This rod carries up to 190 N, in push and pull, from a slider to the horn that lifts a robot's end unit. At the slider it meets a ball joint with an M4 female thread, 8 mm deep, whose face lies 14 mm from the ball's centre. At the horn it turns on a 3 mm pin in a swivel with a slot 3.1 mm wide. The slot's mouth is 3.5 mm from the pin and its floor 6 mm behind it; the swivel is 10 mm wide. Ball centre and pin are 78.5 mm apart. The rod swings sideways as the unit yaws, among dust and grit. Twelve are made a year.

I make the rod from 6 mm bright 303 bar, so its long middle needs no machining. At this length it would yield, at some 6 kN, before it buckled, and the ends decide the strength.

At the ball joint, an M4 end 7 mm long, relief included, lets the rod's shoulder seat on the socket's face. The relief behind the thread is 3 mm in diameter, the weakest section: 190 / 7.1 = 27 MPa.

At the other end, a tongue 3 mm thick is milled to fit the slot, with a 3.05 mm eye for the pin. Its nose reaches 3.5 mm past the pin and clears the slot's floor. The tongue runs back 8 mm from the pin. The swivel's front corners swing at 6.1 mm radius, so they never touch the rod's full diameter as it turns.

CAD program (build123d, mm):

```python
"""Push rod."""

from functools import cache
from build123d import *

RUN = 0.05
SWIVEL_PIN = 3
ROD_D, ROD_L, ROD_TONGUE, ROD_TONGUE_L, ROD_THREAD = 6, 78.5, 3, 8, 7  # ROD_L: from the ball to the pin
BALL_SOCKET_L = 14
Y = Vector(0, 1, 0)
DOWN = (Align.CENTER, Align.CENTER, Align.MAX)
SIDES = (-1, 1)


def bore(mouths, way, d, depth, lead=0):
    """Holes that open toward way."""
    with Locations(*[Plane(p, z_dir=way) for p in mouths]):
        Cylinder(d / 2, depth, align=DOWN, mode=Mode.SUBTRACT)
        if lead:
            Cone(d / 2, d / 2 + lead, lead, align=DOWN, mode=Mode.SUBTRACT)


def block(x, y, z, mode=Mode.ADD):
    """A box between two values of each coordinate."""
    with Locations((sum(x) / 2, sum(y) / 2, sum(z) / 2)):
        Box(abs(x[1] - x[0]), abs(y[1] - y[0]), abs(z[1] - z[0]), mode=mode)


def turned(profile, plane=Plane.XZ, mode=Mode.ADD):
    """Revolves (radius, height) points about the plane's upright axis."""
    with BuildSketch(plane) as section:
        with BuildLine():
            Polyline(*profile, close=True)
        make_face()
    revolve(section.sketch, Axis(plane.origin, plane.y_dir), mode=mode)


def push_rod_outline():
    seat, nose = ROD_L - BALL_SOCKET_L, -ROD_D / 2 - 0.5
    return [(ROD_D / 2 - 0.5, nose), (ROD_D / 2, nose + 0.5), (ROD_D / 2, seat), (1.5, seat), (1.5, seat + 1.5), (2, seat + 1.5), (2, seat + ROD_THREAD - 0.5), (1.5, seat + ROD_THREAD)]


@cache
def make_push_rod():
    """Its eye, about y, is the origin"""
    outline = push_rod_outline()
    with BuildPart() as rod:
        turned([(0, outline[0][1]), *outline, (0, outline[-1][1])])
        for side in SIDES:
            block((-ROD_D, ROD_D), (side * ROD_TONGUE / 2, side * ROD_D), (outline[0][1], ROD_TONGUE_L), Mode.SUBTRACT)
        bore([(0, ROD_D / 2, 0)], Y, SWIVEL_PIN + RUN, ROD_D)
    return rod.part


result = make_push_rod()
```
